- Locates a server rail's ear in a rack post and takes the screw that clamps it there.
- Datum: the ear's front face, which lies against the post.
- In front: a post 2 to 3 mm thick with a 9.5 mm square hole.
- Behind: the ear, 1.2 mm thick, with a 7.1 mm square hole (1.5 mm corners), then a 2 mm steel plate with a 7.1 mm round hole. The peg holds the two together permanently.
- An M5 screw enters from the front and pulls with up to 3 kN. The peg must not turn with it.
- The screw has to clamp the post, not the peg.
- Weight on one ear: about 160 N, shared by two pegs.
- The installer finds the holes by feel, from behind the post.
- 800,000 a year.

Four jobs meet here, one behind the other. In the post, a 9 mm square head leaves 0.25 mm a side. It stands 1.8 mm high, under the thinnest post, so the screw's washer lands on the post. A 30 degree chamfer down to an 8 mm top leads it into the hole.

In the ear, a 7 mm square neck keeps it from turning. It is 1.1 mm long, just short of the ear's thickness. A round 7 mm shank then passes through the plate.

Behind the plate, a hollow tail is set out to 9 mm. Under 3 kN it bears on 24 mm² of plate, 125 MPa. The M5 thread runs through head, neck and shank, 5 mm in all.

At this volume it is cold headed from soft C10C wire, which also lets the tail roll over without splitting. It is then trimmed square, pierced, tapped and zinc plated before setting.

CAD program (FreeCAD, mm):

```python
"""Peg. Its square neck keys it in the ear, and its hollow tail is set over the nut plate."""

from math import radians, tan

import FreeCAD as App
import Part
from FreeCAD import Vector

T = 1.2
M5 = 5
PEG_W, PEG_R, PEG_H, PEG_TAIL_D, PEG_TAIL_H = 9, 1.5, 1.8, 9, 2
PEG_TOP_D, PEG_CHAMFER, PEG_D, PEG_NECK_H, PEG_BORE = 8, 30, 7, 1.1, 5.2  # lead-in; square neck in the ear, shank and hollow tail
NUT_T = 2

grip = -T - NUT_T


def rounded_square(width, height, z):
    block = Part.makeBox(width, width, height, Vector(-width / 2, -width / 2, z))
    uprights = [e for e in block.Edges if e.BoundBox.ZLength > height / 2]
    return block.makeFillet(PEG_R, uprights)


cone = Part.makeCone(PEG_TOP_D / 2 + PEG_H / tan(radians(PEG_CHAMFER)), PEG_TOP_D / 2, PEG_H)
head = rounded_square(PEG_W, PEG_H, 0).common(cone)
neck = rounded_square(PEG_D, PEG_NECK_H, -PEG_NECK_H)
shank = Part.makeCylinder(PEG_D / 2, -PEG_NECK_H - grip, Vector(0, 0, grip))

tail_end = Vector(0, 0, grip - PEG_TAIL_H)
tail = Part.makeCylinder(PEG_TAIL_D / 2, PEG_TAIL_H, tail_end)
end_face = min(tail.Faces, key=lambda f: f.CenterOfMass.z)
tail = tail.makeFillet(0.8, end_face.Edges)
tail = tail.cut(Part.makeCylinder(PEG_BORE / 2, PEG_TAIL_H, tail_end))

peg = head.fuse(neck).fuse(shank).fuse(tail)
peg = peg.cut(Part.makeCylinder(M5 / 2, PEG_H - tail_end.z, tail_end))

result = peg
Part.show(result)
```
